Two cabinet doors need something to hang from at the top. This bar closes the upper edge of the door opening, between two steel posts 800 mm apart, with its front flush with the cabinet's front.

Each door turns on a shoulder screw with an M5 thread, screwed up into the bar's underside from below. The screws stand 371.5 mm either side of the middle and 12 mm behind the front face. The doors' weight rests on the sill below, so each upper pivot sees only a sideways pull of about 15 N. A keyboard drawer slides above the bar, and its floor is 22 mm above the bar's underside.

The bar is joined to the cabinet before painting. Forty a year.

The drawer leaves 22 mm of height, so a 30 by 20 mm steel tube is laid flat. That leaves 2 mm under the drawer. The wall is 2 mm, and S235 welds to the posts like the rest of the frame. With 15 N at each pivot, close to the ends, stress is no concern.

The 30 mm depth gives the pivots room. They sit 3 mm ahead of the tube's middle, well inside the flat part of the underside. Thin tube won't hold an M5 thread that is loaded at every opening, so each pivot has a countersunk 7 mm hole for a rivet nut whose head lies flush.

The two holes are drilled after welding and let air out during baking, but they come too late for the welding itself. With those two alone, the hot air shut inside blows out through the last of the weld and leaves holes in it. So the tube has a 4.5 mm vent through its underside at mid-length, drilled before welding. It is sawn to 800 mm.

The model, in build123d:

```python
"""Lintel. The origin is the middle of the section at the left end: z runs along the tube to the right, x to the back and y up."""

from build123d import *

UP = (0, 0, 1)
RIGHT = (1, 0, 0)
LEFT = (-1, 0, 0)
BACK = (0, 1, 0)
FRONT = (0, -1, 0)
BOTH = (-1, 1)
LEAD_IN = 0.5
RIVET_NUT_D = 7
WIDTH = 900
TUBE = 50
TUBE_WALL = 2
TUBE_R = 4
VENT_D = 4.5
SMALL_TUBE = (30, 20)
INNER_W = WIDTH - 2 * TUBE
DOOR_SIDE_GAP = 2.5
DOOR_EDGE = INNER_W / 2 - DOOR_SIDE_GAP
PIVOT_X = DOOR_EDGE - 26
PIVOT_Y = 12


def at(point, axis=UP, x_dir=None):
    """A place whose z points along axis."""
    return Location(Plane(origin=point, z_dir=axis, x_dir=x_dir or (BACK if axis in (RIGHT, LEFT) else RIGHT)))


def spots(points, axis=UP, x_dir=None):
    return [at(point, axis, x_dir) for point in points]


def holes(where, d, depth):
    with Locations(*where):
        Cylinder(d / 2, depth, align=(Align.CENTER, Align.CENTER, Align.MAX), mode=Mode.SUBTRACT)


def seat(where, d, depth):
    """A reamed or bored hole with its lead-in."""
    holes(where, d, depth)
    with Locations(*where):
        Cone(d / 2, d / 2 + LEAD_IN, LEAD_IN, align=(Align.CENTER, Align.CENTER, Align.MAX), mode=Mode.SUBTRACT)


def tube_section(w, h, wall, radius):
    with BuildSketch() as sketch:
        RectangleRounded(w, h, radius)
        RectangleRounded(w - 2 * wall, h - 2 * wall, radius - wall, mode=Mode.SUBTRACT)
    return sketch.sketch


def rivet_holes(where):
    """Countersunk, so that the nut's head lies flush."""
    seat(where, RIVET_NUT_D, TUBE_WALL)


def vent(length, half):
    """Drilled before welding, it lets the air out of a tube that is welded shut."""
    holes([at((0, -half, length / 2), FRONT)], VENT_D, TUBE_WALL)


w, h = SMALL_TUBE
with BuildPart() as lintel:
    extrude(tube_section(w, h, TUBE_WALL, TUBE_R), amount=INNER_W)
    rivet_holes(spots([(PIVOT_Y - w / 2, -h / 2, INNER_W / 2 + s * PIVOT_X) for s in BOTH], FRONT))
    vent(INNER_W, h / 2)

result = lintel.part
```
